Here are the interfaces for the drive axle of a combat robot, two a year. The datum is the outer bearing's outer face; plus is towards the wheel.

Two 6001 bearings (12 mm bore, inner ring 17.1 across) lie at 0 to -8 and -66 to -74. Between them is a gearbox sleeve, 12 mm bore, with a 4 x 4 x 14 key centred at -37. Outside, a hub with a 12.7 mm bore starts at +3 and is driven by an equal key at +10.5. The wheel, also bored 12.7, is 42 mm wide with its middle at +24.

To change a wheel it slides outward, but has only 22 mm before it must drop clear. M6 screws hold the wheel, and a washer at the inner end.

Peak torque is 18 N m. The floor pushes up on the wheel with up to 400 N.

The wheel can slide only 22 mm, just over half its width, so the axle must end at the wheel's middle, +24. It runs in to -74.4, 0.4 mm past the inner bearing, so that the end washer doesn't pinch the bearings.

It is turned from 42CrMo4, and the keyseats are milled. The floor's push acts 28 mm from the outer bearing's middle: 11.2 N m, or 66 MPa at 12 mm diameter. Torque adds 53 MPa in shear.

A collar, 17 mm across and 3 mm wide, stands between bearing and hub and touches only the inner ring. The first 9 mm inside it is a press fit for the outer bearing. The rest is slightly smaller, so gearbox and inner bearing slide on.

Both ends are tapped M6, 14 mm deep. At the wheel end only 0.85 mm is left between the thread and the keyseat's floor, the thinnest place on the axle.

CAD program (CadQuery, mm):

```python
"""Axle. The collar's inner face is z = 0, and the wheel is at +z. Only the bearing at the collar is pressed on; gearbox and inner bearing slide."""

import cadquery as cq

PITCH = {3: 0.5, 4: 0.7, 5: 0.8, 6: 1, 8: 1.25}
LEAD_IN, DRILL_POINT = 0.5, 0.6  # a drill's point, in radii
JOURNAL_GRIP = 0.01
SLIP = 0.02
TRACK = 368
WHEEL_BORE = 12.7
WHEEL_SEAT = -6
AXLE_BEARING = (12, 28, 8, 17.1)  # 6001
AXLE_D = AXLE_BEARING[0]
AXLE_SEAT_D = WHEEL_BORE - SLIP
AXLE_JOURNAL_L = AXLE_BEARING[2] + 1
GEARBOX_X = 123
GEARBOX_W = 50
BRACKET_T = 12
COLLAR_X = GEARBOX_X + GEARBOX_W / 2 + BRACKET_T
COLLAR_D, COLLAR_W, AXLE_FLOAT, AXLE_BORE = 17, 3, 0.4, 14
AXLE_IN = GEARBOX_W + 2 * BRACKET_T + AXLE_FLOAT
AXLE_OUT = TRACK / 2 - COLLAR_X  # axle and hub end in the wheel's middle, so half a width frees it
HUB_SEAT = AXLE_OUT - COLLAR_W + WHEEL_SEAT
AXLE_KEY = (4, 14, 2.5, 1.8)  # DIN 6885 A
AXLE_KEYS = ((GEARBOX_X - COLLAR_X, AXLE_D), (COLLAR_W + HUB_SEAT / 2, WHEEL_BORE))


def section(points):
    """Half of a turned piece's section, from its corners as (radius, z)."""
    return cq.Workplane("XZ").polyline(points).close()


def blind_hole(d, depth):
    """A tapped hole down from z = 0, which ends in the tap drill's point."""
    core = (d - PITCH[d]) / 2
    return section([(0, 0), (d / 2, 0), (d / 2, 1.5 * PITCH[d] - depth), (core, 1.5 * PITCH[d] - depth), (core, -depth),
                    (0, -depth - core * DRILL_POINT)]).revolve(360, (0, 0, 0), (0, 1, 0))


def keyseat(key, z, shaft_d):
    """The room of a parallel key in a shaft along z, on its +x side."""
    return (
        cq.Workplane("YZ")
        .workplane(offset=shaft_d / 2 - key[2])
        .center(0, z)
        .slot2D(key[1], key[0], 90)
        .extrude(key[0])
    )


end, r, seat, collar = (AXLE_D - SLIP) / 2, (AXLE_D + JOURNAL_GRIP) / 2, AXLE_SEAT_D / 2, COLLAR_D / 2
hole = blind_hole(6, AXLE_BORE)
axle = section([(0, -AXLE_IN), (end - LEAD_IN, -AXLE_IN), (end, LEAD_IN - AXLE_IN), (end, -AXLE_JOURNAL_L - LEAD_IN), (r, -AXLE_JOURNAL_L),
                (r, 0), (collar, 0), (collar, COLLAR_W), (seat, COLLAR_W), (seat, AXLE_OUT - LEAD_IN),
                (seat - LEAD_IN, AXLE_OUT), (0, AXLE_OUT)]).revolve(360, (0, 0, 0), (0, 1, 0))
for z, d in AXLE_KEYS:
    axle = axle.cut(keyseat(AXLE_KEY, z, d))
axle = axle.cut(hole.translate((0, 0, AXLE_OUT)))
axle = axle.cut(hole.rotate((0, 0, 0), (1, 0, 0), 180).translate((0, 0, -AXLE_IN)))

result = axle
```
